In a vacuum screw pickup head, this hollow slider carries the nozzle and gives way 7 mm upward, a million times between overhauls. From the barrel's stop step, on which it rests, a 10 H7 guide runs 15.5 mm down and an 11.2 mm bore rises to a hexagon socket of 7.0 mm across flats, 44 to 51 up, which must always keep it from turning; an 8.4 mm chamber beyond ends in the upper stop, 63 up. A spring of 10 mm outside and 8.4 inside presses it down with up to 10 N, air and a 4 mm bit pass through it, and the nozzle below has an M7 x 0.75 spigot 9 long, a 7.46 mm register and a 7.5 x 1 O-ring, with its 10 mm shoulder 24.6 below the step. The tip takes 30 N upward or sideways, 52 below the step; 2,000 sliders a year.

A million strokes in a close steel bore would make soft stainless gall, so the slider is turned from 420, its stem ground to 9.94 mm and hard chromed to 9.96. A 1.3 mm relief under the flange gives the grinding wheel its run-out.

The flange, 11 x 3 mm, meets the step and seats the spring. A 7.8 mm tail guides the spring from inside and ends 56 mm up, exactly 7 short of the upper stop.

The tail's last 20 mm are milled to a hexagon of 6.85 mm. It fills the 7 mm socket at both ends of travel. A round 6.6 mm nose enters first at any angle and centres it.

The bore round the bit is 5.0 mm, which leaves 7.1 mm² for air. The lower end has a 7.5 x 1.2 register and the M7 thread; the thread's 6.2 mm core size runs on to 45 mm, which shortens the narrower bore.

CAD program (CadQuery, mm):

```python
"""Slider."""

import math
import cadquery as cq

EDGE = 0.2  # broken edges
LEAD_IN = 0.3  # chamfer of bores and of the ends that enter them
PLAY = 0.04  # of running fits, taken off the shaft
STROKE = 7.0  # of the nozzle
DRILL_POINT = 140
RELIEF_WIDTH = 1.3
CHEST_D, CHEST_END = 16.0, 29.0  # the body's section just above the barrel, and its end below the body's top face; the socket lies further down, inside the barrel
BARREL_D = 14.0
BARREL_START = CHEST_END + (CHEST_D - BARREL_D) / 2
JOINT_LENGTH = 18.0
BODY_LENGTH = BARREL_START + JOINT_LENGTH
SOCKET_FLATS = 7.0
SOCKET_DEPTH = 19.0
BARREL_LENGTH = 85.0
BORE_DEPTH = 62.0
GUIDE_D = 10.0  # H7, guides and seals the slider
OUTER_STOP, FOOT = BARREL_START + BORE_DEPTH, BARREL_START + BARREL_LENGTH  # below the body's top face
CHROME = 0.01  # thickness of the hard chrome
STEM_D, STEM_SHOWING = GUIDE_D - PLAY - 2 * CHROME, 0.8
STEM_LENGTH = FOOT - OUTER_STOP + STEM_SHOWING
FLANGE_D, FLANGE_HEIGHT = 11.0, 3.0
STEM_RELIEF_D = 9.5  # run-out for the grinding wheel
TAIL_D, TAIL_HEIGHT = 7.8, OUTER_STOP - BODY_LENGTH + SOCKET_DEPTH - STROKE  # guides the spring
KEY_FLATS, KEY_LENGTH = SOCKET_FLATS - 0.15, SOCKET_DEPTH + 1.0  # holds the slider while a nozzle is screwed on or off
TAIL_NOSE_D, TAIL_NOSE_LENGTH = 6.6, 1.0  # enters the socket at any angle, and centres the key
AIRWAY_D = 5.0  # round the bit's shank
SLIDER_CORE_D, SLIDER_CORE_LENGTH, SLIDER_THREAD_LENGTH = 6.2, 45.0, 11.5  # from the stem's end
REGISTER_D, REGISTER_DEPTH = 7.5, 1.2  # in the slider: centres the nozzle and stops it
SPIGOT_D = 7.0


def half_section(*corners):
    """A closed outline in the XZ plane from (diameter, height) corners, to be revolved about z."""
    return cq.Workplane("XZ").polyline([(d / 2, z) for d, z in corners]).close()


def ring_section(inner, outer, top, width):
    """The section of a ring groove that starts at the height top and goes down by width."""
    return half_section((inner, top), (outer, top), (outer, top - width), (inner, top - width))


def point_length(d, to_d=0.0):
    """How far a drill's cone runs on from the diameter d."""
    return (d - to_d) / 2 / math.tan(math.radians(DRILL_POINT / 2))


nose, end = TAIL_HEIGHT - TAIL_NOSE_LENGTH, -STEM_LENGTH
slider = half_section(
    (0, TAIL_HEIGHT), (TAIL_NOSE_D, TAIL_HEIGHT), (TAIL_NOSE_D, nose), (TAIL_D, nose - (TAIL_D - TAIL_NOSE_D) / 2),
    (TAIL_D, FLANGE_HEIGHT), (FLANGE_D, FLANGE_HEIGHT), (FLANGE_D, 0), (STEM_D, 0), (STEM_D, end), (0, end),
).revolve(360, (0, 0, 0), (0, 1, 0))
slider = slider.cut(ring_section(STEM_RELIEF_D, GUIDE_D, 0, RELIEF_WIDTH).revolve(360, (0, 0, 0), (0, 1, 0)))

# bores, from the stem's end up
bores = half_section(
    (0, end), (REGISTER_D, end), (REGISTER_D, end + REGISTER_DEPTH), (SPIGOT_D, end + REGISTER_DEPTH),
    (SPIGOT_D, end + SLIDER_THREAD_LENGTH), (SLIDER_CORE_D, end + SLIDER_THREAD_LENGTH), (SLIDER_CORE_D, end + SLIDER_CORE_LENGTH),
    (AIRWAY_D, end + SLIDER_CORE_LENGTH + point_length(SLIDER_CORE_D, AIRWAY_D)), (AIRWAY_D, TAIL_HEIGHT), (0, TAIL_HEIGHT),
).revolve(360, (0, 0, 0), (0, 1, 0))
slider = slider.cut(bores)

inner_rim, outer_rim = cq.selectors.RadiusNthSelector(0), cq.selectors.RadiusNthSelector(-1)
slider = slider.faces(">Z").edges(inner_rim).chamfer(LEAD_IN)
slider = slider.faces("<Z").edges(outer_rim).chamfer(LEAD_IN)
slider = slider.faces(">Z").edges(outer_rim).chamfer(EDGE)
slider = slider.edges(outer_rim).edges(">Z").chamfer(EDGE)  # the flange
slider = slider.faces("<Z").edges(inner_rim).chamfer(EDGE)

# the key's six flats
flats = (
    cq.Workplane("XY", origin=(0, 0, TAIL_HEIGHT))
    .circle(FLANGE_D / 2)
    .polygon(6, KEY_FLATS / math.cos(math.radians(30)))
    .extrude(-KEY_LENGTH)
)
result = slider.cut(flats)
```
